This arm carries a palletizing robot's elbow, 1,000 mm from the shoulder axis. Datum: shoulder axis and z = 0; angles from the line to the elbow.

- Reducer case at z = 97: spigot 236, flange 280, twelve M12 on 258; peak 3,900 N m.
- The crank's bearing, 125 × 38, from z = −18 to 20; 38 kN.
- Elbow: two 90 mm taper roller cups, backs at z = 13.75 and 77.25, with lip seals outside them. The upper arm turns beyond z = −24 and the crank's link beyond z = −28; the elbow plate's hub, 80 across, reaches into the barrel to z = 123.
- Waist cheeks at z = ±154; the crank turns beyond z = −93, and its barrel, 312 across there and 289 from z = −58, reaches in to z = −30.
- Stop blocks, 50 high: 40 × 100 at radius 175, z = 97, 75° and 233° (68 kN); 40 × 50 at radius 177, z = −63, 3° and 161° (37 kN). Their dogs need free tracks between them.
- Seven lines, 5 to 9 mm, enter behind, low down, and leave in front near the elbow.
- The reducer is greased through an M10 × 1 plug in the hub. To zero the arm, an 8 mm pin goes through the cheek at z = 154 into the hub's face, at radius 153 and 50°.

Slewing twists the arm every cycle, with 9.5 m/s² at a 35 kg load. Indoors; 20 a year; keep it light.

Twisting every cycle and low weight call for a closed box. I cast it in A356 in sand, with a core for the inside, and harden it. At 20 a year a pattern pays and a die doesn't.

The box is about 300 mm deep at the root, under 200 at the elbow and some 145 wide. Its wall is 18 mm, because the cable windows open the box where it twists. Their corners have R16 and see an estimated ±59 MPa against a fatigue limit of 60, so they are tested first. Side slots also let the core out.

The hub has a radius of 167 and ends at z = 148, 6 clear of the cheek. M12 threads are 34 deep, since aluminium needs the length. Notches in the rim are the dogs' tracks, and cast lugs back the stop blocks.

Hub and elbow barrel end level at z = 148, so the arm lies on both while its far side is bored. Bearing bores are 0.04 under size for a press fit.

CAD program (build123d, mm):

```python
"""Lower arm."""

import math
from collections import namedtuple
from functools import cache
from build123d import *

LOWER_LENGTH = 1000
UPPER_ANGLE = -31
CRANK_ANGLE = 141
CRANK_LEAD = CRANK_ANGLE - UPPER_ANGLE
LOWER_RANGE = (10, 130)
CRANK_RANGE = (22, 142)
STOCK, DRAFT = 3, 1.5  # machining stock and draft of the castings
LEAD = 1  # lead-in chamfer
TIGHT = 0.04
PITCH = {3: 0.5, 4: 0.7, 5: 0.8, 6: 1, 8: 1.25, 10: 1.5, 12: 1.75, 16: 2}
PLUG_THREAD = (10, 1)
GAUGE = 8  # the key or pin that zeroes an axis
Reducer = namedtuple("Reducer", "flange body carrier length proud back seat pcd count screw carrier_pcd carrier_count carrier_screw bore port")
ARM_RV = Reducer(280, 236, 200, 104, 3, 28, 52, 258, 12, 12, 146, 8, 12, 42, 78)  # RV-160E size
CASE_THREAD = 34  # the large reducers' screws hold by 2.5 diameters in the aluminium
Bearing = namedtuple("Bearing", "bore outside width")
CRANK_BEARING = Bearing(70, 125, 38)
ELBOW_BEARING = Bearing(50, 90, 21.75)
CARRIER_FACE = 149
ZERO_R, ZERO_AT, ZERO_POSE = 153, (140, 79), (90, CRANK_LEAD)  # gauge holes in the cheeks: lower arm upright, upper arm level
Block = namedtuple("Block", "length screws")
LONG_BUFFER, SHORT_BUFFER = Block(100, ((0, -30), (0, 30))), Block(50, ((0, -13), (0, 13)))
BUFFER_W = 40
BUFFER_H = 50
BUFFER_THREAD = 17
OVERRUN, DOG_SPAN = 1, 18  # degrees from the range's end to the buffer, and from a dog's middle to that of the buffer which it touches
Track = namedtuple("Track", "buffer radius z first last")  # the buffers' middles, as angles from the lower arm
WAIST_DOG = 224
NEAR_TRACK_R = 153
NEAR_TRACK_FLOOR = 41
FAR_TRACK_FLOOR = -33
NEAR_TRACK = Track(LONG_BUFFER, 175, 97, WAIST_DOG - LOWER_RANGE[1] - OVERRUN - DOG_SPAN, WAIST_DOG - LOWER_RANGE[0] + OVERRUN + DOG_SPAN)
FAR_TRACK = Track(SHORT_BUFFER, 177, -63, CRANK_RANGE[0] - OVERRUN - DOG_SPAN, CRANK_RANGE[1] + OVERRUN + DOG_SPAN)
TRACK_SPARE, TRACK_RIM, LUG_CORNER = 13, 203, 6  # a track's notch runs on so many degrees behind a buffer's middle, into its lug, and out to this radius
HUB_R, HUB_NEAR, HUB_FAR, HUB_WALL, LOWER_PARTING = 167, 148, -90, (26, 42), 38
POCKET_D, SPIGOT_DEPTH = ARM_RV.flange + 4, 22
CRANK_BEARING_AT = -18
BARREL_R, BARREL_NEAR, BARREL_FAR = 103, 148, -22
BARREL_BORE = 80
HUB_BOSS, HUB_BOSS_R, HUB_PORT_Z, HUB_PORT_DEEP, HUB_SINK = (176, -55), 16, 72, 75, (13, 5)
LOWER_WALL = 18
LOWER_ROWS = [  # along the arm: front, rear, far side, near side
    (60, -150, 152, -40, 136), (175, -146, 136, -26, 133), (290, -142, 112, -17, 131), (405, -138, 92, -14, 130), (520, -134, 80, -13, 130),
    (635, -128, 85, -13, 130), (750, -119, 98, -13, 130), (865, -108, 104, -13, 131), (980, -96, 96, -14, 134)]
SIDE_SLOTS = [((228, 72), (362, 52)), ((632, 22), (818, 22))]
SLOT_BEVEL = 7
SIDE_SLOT_WIDTH, FRONT_WINDOWS, WINDOW_SIZE, WINDOW_R, WINDOW_MID = 44, (350, 765), (175, 88), 16, 58
LOWER_TIES = [(470, 0, -13.3), (640, -55, -13)]
TIE_SPAN = 39
TIE_HOLE = 6
CRANK_CONE = (156, -58)
FRONT_BOSS, FRONT_BOSS_R = (896, -103), 11  # over the upper window
ELBOW_CONES = (-8, 99)


def polar(length, angle, start=(0, 0)):
    return (start[0] + length * math.cos(math.radians(angle)), start[1] + length * math.sin(math.radians(angle)))


def circle_of(pcd, count, first=0, centre=(0, 0)):
    return [polar(pcd / 2, first + 360 * k / count, centre) for k in range(count)]


FLIP, ORIGIN = Rot(180, 0, 0), ((0, 0),)


def top(z, spots=ORIGIN, frame=Location()):
    """Places on a face that looks along +Z of the frame."""
    return [frame * Pos(x, y, z) for x, y in spots]


def under(z, spots=ORIGIN, frame=Location()):
    """Places on a face that looks along -Z of the frame."""
    return [place * FLIP for place in top(z, spots, frame)]


def radial(radius, angle, z):
    """A place on a drum about Z, looking outward."""
    return Rot(0, 0, angle) * Pos(radius, 0, z) * Rot(0, 90, 0)


def buffer_point(radius, angle, way, out, ahead):
    """A point so far outward and ahead of the middle of a buffer that faces anticlockwise (way 1) or clockwise (-1) round the shoulder."""
    return polar(ahead, angle + 90 * way, polar(radius + out, angle))


def buffer_seat(radius, angle, way, back, z, rising):
    """A buffer's place on a cast flank, so far behind a radius; the flank leans with the draft, and Y lies along the joint's axis."""
    return Pos(*buffer_point(radius, angle, way, 0, -back), z) * Rot(0, 0, angle + 90 * way + 90) * Rot(90 - rising * DRAFT, 0, 0)


def draft_over(z0, z1):
    return abs(z1 - z0) * math.tan(math.radians(DRAFT))


def track_ends(track):
    return (track.first, 1), (track.last, -1)


def case_holes(rv):
    return circle_of(rv.pcd, rv.count, 180 / rv.count)


BARREL = (LOWER_LENGTH, 0)
NEAR_SEATS, FAR_SEATS = ([buffer_seat(track.radius, *end, BUFFER_H / 2, track.z, rising) for end in track_ends(track)] for track, rising in ((NEAR_TRACK, 1), (FAR_TRACK, -1)))
HUB_ZERO = polar(ZERO_R, ZERO_AT[0] - ZERO_POSE[0])
HUB_PLUG = radial(HUB_BOSS[0] + HUB_BOSS_R - HUB_SINK[1], HUB_BOSS[1], HUB_PORT_Z)


def turned(*profile, arc=360):
    """A solid of revolution about Z, from +X on, through (radius, z) points; a third number rounds that corner."""
    with BuildPart() as part:
        with BuildSketch(Plane.XZ) as section:
            Polygon(*[point[:2] for point in profile], align=None)
            for r, z, corner in (point for point in profile if len(point) == 3):
                fillet(section.vertices().sort_by_distance((r, z, 0))[0], corner)
        revolve(axis=Axis.Z, revolution_arc=arc)
    return part.part


def stepped(*steps, lead=0):
    """The (radius, z) outline of a shaft from (diameter, from, to) steps, rising in z, with its outside corners chamfered."""
    points = []
    for k, (d, z0, z1) in enumerate(steps):
        low = lead if k == 0 or steps[k - 1][0] < d - 2 * lead else 0
        high = lead if k == len(steps) - 1 or steps[k + 1][0] < d - 2 * lead else 0
        points += [(d / 2 - low, z0)] * bool(low) + [(d / 2, z0 + low), (d / 2, z1 - high)] + [(d / 2 - high, z1)] * bool(high)
    return points


def shaft(*steps, lead=0):
    return turned((0, steps[0][1]), *stepped(*steps, lead=lead), (0, steps[-1][2]))


def belt(*wheels):
    """The face inside a band that runs anticlockwise round (x, y, radius) wheels; it passes inside those of negative radius."""
    runs = []
    for (x0, y0, r0), (x1, y1, r1) in zip(wheels, wheels[1:] + wheels[:1]):
        way = math.degrees(math.atan2(y1 - y0, x1 - x0) - math.asin((r1 - r0) / math.hypot(x1 - x0, y1 - y0)))
        runs.append((polar(r0, way - 90, (x0, y0)), polar(r1, way - 90, (x1, y1)), polar(1, way)))
    edges = []
    for (start, end, way), (onward, _, _) in zip(runs, runs[1:] + runs[:1]):
        edges.append(Edge.make_line(start, end))
        if math.dist(end, onward) > 1e-6:
            edges.append(Edge.make_tangent_arc(end, way, onward))
    return Face(Wire(edges))


def pad(face, z0, z1, edge=0, draft=DRAFT):
    """A drafted prism that has the face's size at z0 and narrows to z1, where its edge is rounded."""
    with BuildPart() as part:
        extrude(face, abs(z1 - z0), dir=(0, 0, 1), taper=draft)
        if edge:
            fillet(part.faces().sort_by(Axis.Z)[-1].edges(), edge)
    solid = part.part.solid()
    return Pos(0, 0, z0) * (solid if z1 > z0 else solid.mirror(Plane.XY))


def slab(face, z0, parting, z1, edge=0):
    """A cast prism, drafted both ways from the parting."""
    return pad(face, parting, z1, edge).fuse(pad(face, parting, z0, edge))


def drum(radius, z0, parting, z1, edge=0, centre=(0, 0)):
    """A cast cylinder, drafted both ways from the parting."""
    lean = math.tan(math.radians(DRAFT))
    with BuildPart() as part:
        with BuildSketch(Plane.XZ) as half:
            Polygon((0, z0), (radius - lean * (parting - z0), z0), (radius, parting), (radius - lean * (z1 - parting), z1), (0, z1), align=None)
            if edge:
                fillet([v for v in half.vertices() if 0 < v.X < radius - 1e-6], edge)
        revolve(axis=Axis.Z)
    return Pos(*centre) * Rot(0, 0, 200) * part.part


def beam(rows, parting, corner, wall=0):
    """A box beam along X through (x, y0, y1, z0, z1) rows, with round corners and drafted flanks; with wall, the room inside it."""
    lean, sections = math.tan(math.radians(DRAFT)), []
    for x, y0, y1, z0, z1 in rows:
        y0, y1, z0, z1, r = y0 + wall, y1 - wall, z0 + wall, z1 - wall, corner - wall * 0.6
        low, high = lean * (parting - z0), lean * (z1 - parting)
        outline = belt((y1, parting, 0), (y1 - high - r, z1 - r, r), (y0 + high + r, z1 - r, r), (y0, parting, 0), (y0 + low + r, z0 + r, r), (y1 - low - r, z0 + r, r))
        sections.append(Plane.YZ.offset(x) * outline.outer_wire())
    return Solid.make_loft(sections)


def slot_between(a, b, width):
    return belt((*a, width / 2), (*b, width / 2))


def oblong(width, height, radius, centre=(0, 0)):
    x, y = width / 2 - radius, height / 2 - radius
    return belt(*[(centre[0] + u * x, centre[1] + v * y, radius) for u, v in ((1, 1), (-1, 1), (-1, -1), (1, -1))])


def prism(face, z0, z1):
    return Solid.extrude(Pos(0, 0, z0) * face, (0, 0, z1 - z0))


def point_of(d):
    return d / 2 / math.tan(math.radians(70))


def tap_drill(d, pitch=None):
    return round(d - (pitch or PITCH[d]), 1)


def tapped(d, depth, pitch=None, drilled=None):
    """A blind tapped hole below z = 0; the drill goes three pitches deeper."""
    core, drilled = tap_drill(d, pitch), drilled or depth + 3 * (pitch or PITCH[d])
    return turned((0, 0), (d / 2, 0), (d / 2, -depth), (core / 2, -depth), (core / 2, -drilled), (0, -drilled - point_of(core)))


def hole(d, depth, above=0):
    return shaft((d, -depth, above))


def dowel_hole(d, depth):
    return turned((0, 0), (d / 2, 0), (d / 2, -depth), (d / 2 - 0.05, -depth), (d / 2 - 0.05, -depth - 1), (0, -depth - 1 - point_of(d - 0.1)))


def seat(d, depth, lead=LEAD):
    """A bore below z = 0 with its lead-in."""
    return turned((0, 0), (d / 2 + lead, 0), (d / 2, -lead), (d / 2, -depth), (0, -depth))


def tie_holes(ties):
    return [place for x, y, z in ties for place in under(z, [(x, y - TIE_SPAN / 2), (x, y + TIE_SPAN / 2)])]


def buffer_holes(buffer, seats):
    return [place for seat in seats for place in top(0, buffer.screws, seat)]


def faced(d, above=2 * STOCK):
    """What a facing cut takes off above z = 0."""
    return shaft((d, 0, above))


def plug_port(depth):
    return tapped(PLUG_THREAD[0], 12, PLUG_THREAD[1], depth)


def plug_sink(d, depth):
    """Drilled above z = 0, so that a plug in a round boss begins where the wall is full."""
    return turned((0, -d / 2 / math.tan(math.radians(59))), (d / 2, 0), (d / 2, depth), (0, depth))


def cut(tool, places):
    with Locations(*places):
        add(tool, mode=Mode.SUBTRACT)


CASE_SEAT = CARRIER_FACE - ARM_RV.seat
ELBOW_SEATS = (ELBOW_CONES[0] + ELBOW_BEARING.width - BARREL_FAR, BARREL_NEAR - ELBOW_CONES[1] + ELBOW_BEARING.width)


def track_notch(track, *profile):
    """The notch in the hub's rim in which a dog runs."""
    return Rot(0, 0, track.first - TRACK_SPARE) * turned(*profile, arc=track.last - track.first + 2 * TRACK_SPARE)


def track_pads(track, rows, z0, z1):
    """One at either buffer of a track, round (outward, ahead) corners."""
    return [slab(belt(*[(*buffer_point(track.radius, angle, way, *row), LUG_CORNER) for row in rows[::-way]]), z0, LOWER_PARTING, z1, 2) for angle, way in track_ends(track)]


def track_lugs(track, z0, z1):
    """The seats of a track's buffers, which ramp down into the hub."""
    behind = draft_over(LOWER_PARTING, track.z) - BUFFER_H / 2 - LUG_CORNER
    return track_pads(track, ((136 - track.radius, behind), (BUFFER_W / 2 - 1, behind), (BUFFER_W / 2 - 2, behind - 18), (108 - track.radius, -110)), z0, z1)


def track_ledges(track, z0, z1):
    """They carry the lugs on under the buffers, where the hub's skirt is thin."""
    return track_pads(track, ((134 - track.radius, 62), (BUFFER_W / 2 - 4, 0), (BUFFER_W / 2 - 4, -BUFFER_H / 2 - 10), (136 - track.radius, -BUFFER_H / 2 - 10)), z0, z1)


def hub_boss():
    return drum(HUB_BOSS_R, LOWER_PARTING - 14, LOWER_PARTING, HUB_PORT_Z + 22, 12, polar(*HUB_BOSS))


@cache
def lower_arm_skin():
    with BuildPart() as part:
        add(beam(LOWER_ROWS, LOWER_PARTING, 17))
        add(drum(HUB_R, HUB_FAR, LOWER_PARTING, HUB_NEAR + STOCK, 2))
        fillet(part.edges(Select.NEW), 20)
        add(drum(BARREL_R, BARREL_FAR + STOCK, LOWER_PARTING, BARREL_NEAR - STOCK, 26, BARREL))
        fillet(part.edges(Select.NEW), 25)
        add(drum(62, BARREL_FAR - STOCK, LOWER_PARTING, BARREL_NEAR + STOCK, 0, BARREL))
        add(drum(FRONT_BOSS_R, LOWER_PARTING - 10, LOWER_PARTING, WINDOW_MID + 28, 8, FRONT_BOSS))
        r, body, rim, ledge = POCKET_D / 2 - STOCK, ARM_RV.body / 2 - STOCK, HUB_NEAR + STOCK, CASE_SEAT + STOCK
        add(track_notch(NEAR_TRACK, (TRACK_RIM, NEAR_TRACK_FLOOR), (NEAR_TRACK_R, NEAR_TRACK_FLOOR, 4), (NEAR_TRACK_R - draft_over(NEAR_TRACK_FLOOR, rim), rim), (TRACK_RIM, rim)), mode=Mode.SUBTRACT)
        add(track_notch(FAR_TRACK, (r, HUB_FAR), (TRACK_RIM, HUB_FAR), (TRACK_RIM, FAR_TRACK_FLOOR), (r, FAR_TRACK_FLOOR)), mode=Mode.SUBTRACT)
        add(track_lugs(NEAR_TRACK, HUB_WALL[0], rim) + track_lugs(FAR_TRACK, HUB_FAR, NEAR_TRACK_FLOOR))
        add(track_ledges(FAR_TRACK, FAR_TRACK_FLOOR, NEAR_TRACK_FLOOR))
        add(turned((0, HUB_WALL[1]), (body - 1, HUB_WALL[1], 3), (body + 0.5, ledge), (r - 2, ledge, 3), (r, rim), (0, rim)), mode=Mode.SUBTRACT)
        add(turned((0, HUB_FAR), (CRANK_CONE[0] + 2.5, HUB_FAR), (149, CRANK_CONE[1]), (147, HUB_WALL[0], 12), (78.5, HUB_WALL[0], 8), (77, CRANK_BEARING_AT - STOCK),
                   (59, CRANK_BEARING_AT - STOCK), (57, HUB_WALL[0], 8), (0, HUB_WALL[0])), mode=Mode.SUBTRACT)
        add(hub_boss())
        for (a, b), side in zip(SIDE_SLOTS, (133, 131)):
            add(pad(slot_between(a, b, SIDE_SLOT_WIDTH + 2 * SLOT_BEVEL), side, side - SLOT_BEVEL - 1, draft=45), mode=Mode.SUBTRACT)
    return part.part


def lower_window_frame(x):
    return Plane((x, 0, WINDOW_MID), x_dir=(1, 0, 0), z_dir=(0, -1, 0)).location


def lower_arm_windows(reach):
    """Two slots through both sides, two windows in front and one behind."""
    slots = [prism(slot_between(a, b, SIDE_SLOT_WIDTH), -14 - reach, 131 + reach) for a, b in SIDE_SLOTS[1:]]
    slots += [prism(slot_between(a, b, SIDE_SLOT_WIDTH), -22 - reach, 133 + reach) for a, b in SIDE_SLOTS[:1]]
    return slots + [lower_window_frame(x) * prism(oblong(*WINDOW_SIZE, WINDOW_R), -back, 140 + reach) for x, back in zip(FRONT_WINDOWS, (120 + reach, 0))]


@cache
def lower_arm_room():
    with BuildPart() as part:
        add(beam(LOWER_ROWS, LOWER_PARTING, 17, LOWER_WALL))
        add([drum(HUB_R + 1, -60, LOWER_PARTING, 160), hub_boss()], mode=Mode.SUBTRACT)
        add(drum(BARREL_R - 14, BARREL_FAR + 17, LOWER_PARTING, BARREL_NEAR - 17, 14, BARREL))
        add(drum(60, -60, LOWER_PARTING, 160, 0, BARREL), mode=Mode.SUBTRACT)
    return max(part.solids(), key=lambda solid: solid.volume)


far_depth, near_depth = ELBOW_SEATS
with BuildPart() as part:
    add(lower_arm_skin())
    add(lower_arm_room(), mode=Mode.SUBTRACT)
    add(lower_arm_windows(20), mode=Mode.SUBTRACT)
    cut(hole(BARREL_BORE, 200), top(170, [BARREL]))
    cut(faced(2 * TRACK_RIM), top(HUB_NEAR))  # level with the barrel's face: the arm lies on both while its far side is bored
    cut(faced(POCKET_D, 52).fuse(seat(ARM_RV.body, SPIGOT_DEPTH)), top(CASE_SEAT))
    cut(tapped(ARM_RV.screw, CASE_THREAD), top(CASE_SEAT, case_holes(ARM_RV)))
    cut(dowel_hole(GAUGE, 12), top(HUB_NEAR, [HUB_ZERO]))
    cut(faced(160).fuse(seat(CRANK_BEARING.outside - TIGHT, CRANK_BEARING.width)), under(CRANK_BEARING_AT))
    cut(faced(130).fuse(seat(ELBOW_BEARING.outside - TIGHT, near_depth)), top(BARREL_NEAR, [BARREL]))
    cut(faced(130).fuse(seat(ELBOW_BEARING.outside - TIGHT, far_depth)), under(BARREL_FAR, [BARREL]))
    cut(plug_port(HUB_PORT_DEEP).fuse(plug_sink(*HUB_SINK)), [HUB_PLUG])
    cut(hole(TIE_HOLE, LOWER_WALL + 3, 1), tie_holes(LOWER_TIES))
    cut(tapped(6, BUFFER_THREAD), buffer_holes(LONG_BUFFER, NEAR_SEATS) + buffer_holes(SHORT_BUFFER, FAR_SEATS))

result = part.part
```
